Insulation is needed between a motor's coils and the steel slots they lie in. There are twelve slots a motor, 240,000 a year.

The core is 60 long. Each slot lies between two teeth 30° apart and 11 wide. It runs from the back of the tooth shoes, 41.2 from the axis, to a floor at 54.4 beside each tooth and 55.4 across the slot's middle, with 0.5 corner radii. The mouth is 3.2 wide, and a winding needle of 2.4 works through it after the insulation is in. Later a strip 7.6 wide and 1 thick closes the mouth from inside and must find something to bear on.

The wire is enamelled, 1.36 thick, and fed from a 200 V drive. Along each tooth the coil leaves only about 0.6 in all for insulation and play. Expect 116 to 145 °C in the winding at full load.

Space decides the thickness: a film of 0.25 takes 0.5 of the 0.6 left along the tooth. Polyester film is tough enough at that gauge to stand the wire's pull, and it is cheap to die-cut and crease hot over a form.

One strip lines the whole slot: under one shoe, along the tooth, across the floor and back. Its outer corners follow the slot's 0.5 radius, so it lies flat and gives no room away.

The two edges turn in under the shoes as toes about 3.9 long. They stop level with the mouth's edges, so the needle's way stays 3.2 wide, and the closing strip bears on them from inside.

The liner is 66 long. It stands 3 out of the core at each end, which sets the creepage path from wire to steel.

The film is PEN, a polyester rated for 155 °C, which leaves 10 K at the hot end of the range. Plain PET is rated for about 130 °C, so there it would run 15 K over its rating, and at a halving for every 10 K its life would fall to about a third. PEN costs more than PET and softens at about 120 °C instead of 80, so it is creased over a hotter form. A heat run must confirm the winding's temperature.

The part in build123d (millimetres):

```python
"""Slot liner."""

import math
from build123d import *

CORE_L = 60
TEETH = 12
TOOTH_STEP = 360 / TEETH
TOOTH_W = 11
SHOE_BACK = 41.2
SLOT_FLOOR = 54.4
SLOT_BACK = 55.4  # across the slot's middle, where the yoke is thinnest
SLOT_CORNER = 0.5
LINER_T = 0.25  # PEN film, rated for 155 C
LINER_OVER = 3  # creepage from the wire to the core
LINER_TOE = 9.35


def turn(point, degrees):
    """The point turned about the axis."""
    c, s = math.cos(math.radians(degrees)), math.sin(math.radians(degrees))
    return (point[0] * c - point[1] * s, point[0] * s + point[1] * c)


def slot_wall(inset, toe):
    """Corners of one slot's wall, from under one tooth shoe round to the next."""
    floor, side, shoe = SLOT_FLOOR - inset, TOOTH_W / 2 + inset, SHOE_BACK + inset
    knee = (SLOT_BACK - inset - floor * math.cos(math.pi / TEETH)) / math.sin(math.pi / TEETH)
    half = [(shoe, toe), (shoe, side), (floor, side), (floor, knee)]
    return [*half, *[turn((u, -v), TOOTH_STEP) for u, v in reversed(half)]]


with BuildPart() as liner:
    with BuildSketch():
        with BuildLine():
            outside = FilletPolyline(*slot_wall(0, LINER_TOE), radius=SLOT_CORNER)
            inside = FilletPolyline(*slot_wall(LINER_T, LINER_TOE), radius=SLOT_CORNER - LINER_T)
            for k in (0, -1):
                Line(slot_wall(0, LINER_TOE)[k], slot_wall(LINER_T, LINER_TOE)[k])
        make_face()
    extrude(amount=CORE_L + 2 * LINER_OVER)

result = liner.part
```
